The head of a dashboard robot, about 100 g, stands on a round neck 25.4 mm across, and this part joins the two so that the head can't nod. From the neck's axis and top face: three M2 screws come up through 1.8 mm of the neck's glass-filled nylon on a 9.4 mm radius at 30, 150 and 270° (90° is the back), round a 13 x 9.2 mm oval collar that rises 2.6 mm; the head's frame ends in a plane leaning back 16°, with screw points 22.6 mm in front, 9.6 mm up and 8 mm to either side, and midway between them a pin 1.8 mm across and 2 mm long that holds the bracket until its screws are in; the rear shell's screws meet a parallel plane 15.2 mm behind and 7.9 mm up, also at ±8 mm. These four are M2 shoulder screws, with shoulders 3 mm across and 2.4 mm long. A round box 28 mm across passes through that rear plane, its centre 16.2 mm further up it. A 20 g shock brings 20 N some 25 mm up, a hard twist 1.5 N m; parked cars reach 85 °C, and 20,000 are made a year.

Two leaning planes and a flat foot make a stirrup, and steel keeps its shape in the heat where plastic would creep. The legs' shoulder screws tighten on steel alone and keep their tension; the neck screws also clamp the neck's nylon, and lose some of theirs. It is blanked from 2 mm DC01, bent with 1.5 mm inner radii and zinc plated. Two millimetres give an M2 thread five turns, so no nuts are needed.

The shock's moment is 20 x 25 = 500 N mm. Beside the collar's opening, 8.85 mm of the 22 mm width is left, and 500 / (8.85 x 2² / 6) gives 85 MPa, below the steel's yield.

The opening fits the collar with 0.15 mm of play, so the collar locates the bracket. The twist asks 53 N of each neck screw, held by friction, which falls as the neck's nylon creeps: to be tested after a soak at 85 °C. The rear leg narrows to 16 mm at its bend, and its top edge is hollowed to clear the box by 1 mm. The threads are drilled and tapped after bending, so the bends' scatter doesn't move them.

The part in build123d (millimetres):

```python
"""Neck bracket. A stirrup on the neck: its front leg carries the frame, and its rear leg props the rear shell, so the head can't nod on it.
The shell slides along the rear screws' shoulders, so the scatter of the bends doesn't reach the seam.
Z is the neck's axis, the neck's top face lies at z = 44, and +Y is the back."""

import math
from build123d import *

WALL = 1.6
FACE_Y, FACE_Z, FACE_LEAN = -27, 76.7, 16  # the lens's centre, and how far the face leans back
GRILLE_Y = 4
FRAME_Z = 9
SPEAKER_D = 28
NECK_Z = 44
NECK_SCREW_R = 9.4
NECK_SCREW_ANGLES = (30, 150, 270)
COLLAR_L = 13
COLLAR_W = 9.2
COLLAR_PLAY = 0.15
NECK_THREAD_D = 2
NECK_PIN_D = 2
BRACKET_T, BRACKET_BEND_R, BRACKET_W, BRACKET_WAIST, BRACKET_EDGE = 2, 1.5, 22, 16, 3.2  # neck bracket
LEG_SCREW_X, FRONT_LEG_Y, REAR_LEG_Y, REAR_LEG_Z = 8, -21, -12.2, 47.4  # its screws, from the lens's centre: across, up the face (front and rear leg), and back from it
FACE = Plane((0, FACE_Y, FACE_Z), x_dir=(-1, 0, 0), z_dir=(0, math.cos(math.radians(FACE_LEAN)), -math.sin(math.radians(FACE_LEAN))))
FRAME_BACK = FRAME_Z + WALL


def polar(r, angle):
    return r * math.cos(math.radians(angle)), r * math.sin(math.radians(angle))


NECK_SCREWS = [polar(NECK_SCREW_R, a) for a in NECK_SCREW_ANGLES]
FRONT_LEG_SCREWS, REAR_LEG_SCREWS = ([(side * LEG_SCREW_X, y) for side in (1, -1)] for y in (FRONT_LEG_Y, REAR_LEG_Y))


def outline(points, plane=Plane.XZ):
    """A closed sketch of straight lines; on XZ, the half section of a turned shape. A point's third number rounds that corner."""
    with BuildSketch(plane) as sketch:
        with BuildLine():
            Polyline(*(point[:2] for point in points), close=True)
        make_face()
        for x, y, r in (point for point in points if len(point) == 3):
            fillet(sketch.vertices().sort_by_distance((x, y, 0))[0], r)
    return sketch.sketch


def both_sides(side):
    """A closed sketch from the corners of its right half."""
    return outline([*side, *((-x, *rest) for x, *rest in side[::-1])], Plane.XY)


def bracket_bend(depth):
    """The axis of a bend of the neck bracket, at that depth behind the lens: its y in the product's frame, and its height up the face."""
    z, lean = NECK_Z + BRACKET_T + BRACKET_BEND_R, math.radians(FACE_LEAN)
    y = FACE_Y + (depth + (z - FACE_Z) * math.sin(lean)) / math.cos(lean)
    return y, FACE.to_local_coords(Vector(0, y, z)).Y


FRONT_BEND, REAR_BEND = bracket_bend(FRAME_BACK + BRACKET_T + BRACKET_BEND_R), bracket_bend(REAR_LEG_Z - BRACKET_T - BRACKET_BEND_R)


def bracket_foot():
    """The flat that lies on the neck, from bend to bend."""
    rear = REAR_BEND[0]
    return both_sides([(BRACKET_W / 2, FRONT_BEND[0]), (BRACKET_W / 2, rear - 4.3, 2), (BRACKET_WAIST / 2, rear - 1, 2), (BRACKET_WAIST / 2, rear)])


def bracket_front_leg():
    return both_sides([(BRACKET_W / 2, FRONT_BEND[1]), (BRACKET_W / 2, FRONT_LEG_Y + BRACKET_EDGE, 2)])


def bracket_rear_leg():
    low = REAR_BEND[1]
    with BuildSketch() as leg:
        add(both_sides([(BRACKET_WAIST / 2, low), (BRACKET_WAIST / 2, low + 1.2, 2), (BRACKET_W / 2, low + 3.7, 2), (BRACKET_W / 2, REAR_LEG_Y + BRACKET_EDGE, 2)]))
        with Locations((0, GRILLE_Y)):
            Circle(SPEAKER_D / 2 + 1, mode=Mode.SUBTRACT)  # clears the speaker's box
    return leg.sketch


axis_z = NECK_Z + BRACKET_T + BRACKET_BEND_R
with BuildPart() as bracket:
    with BuildSketch(Plane.XY.offset(NECK_Z)):
        add(bracket_foot())
        SlotOverall(COLLAR_L + COLLAR_PLAY, COLLAR_W + COLLAR_PLAY, mode=Mode.SUBTRACT)
        with Locations(NECK_SCREWS):  # tapped M2
            Circle(NECK_THREAD_D / 2, mode=Mode.SUBTRACT)
    extrude(amount=BRACKET_T)
    for (y, _), wide, way in ((FRONT_BEND, BRACKET_W, -1), (REAR_BEND, BRACKET_WAIST, 1)):
        with BuildSketch(Plane((0, y, NECK_Z + BRACKET_T / 2), x_dir=(1, 0, 0), z_dir=(0, way, 0))):
            Rectangle(wide, BRACKET_T)
        revolve(axis=Axis((0, y, axis_z), (way, 0, 0)), revolution_arc=90 - way * FACE_LEAN)
    for leg, depth, holes in ((bracket_front_leg(), FRAME_BACK, [(0, FRONT_LEG_Y), *FRONT_LEG_SCREWS]), (bracket_rear_leg(), REAR_LEG_Z - BRACKET_T, REAR_LEG_SCREWS)):
        with BuildSketch(FACE.offset(depth)):
            add(leg)
            with Locations(holes):  # two tapped M2 in each leg, and a hole for the frame's pin
                Circle(NECK_PIN_D / 2, mode=Mode.SUBTRACT)
        extrude(amount=BRACKET_T, dir=FACE.z_dir)

result = bracket.part
```
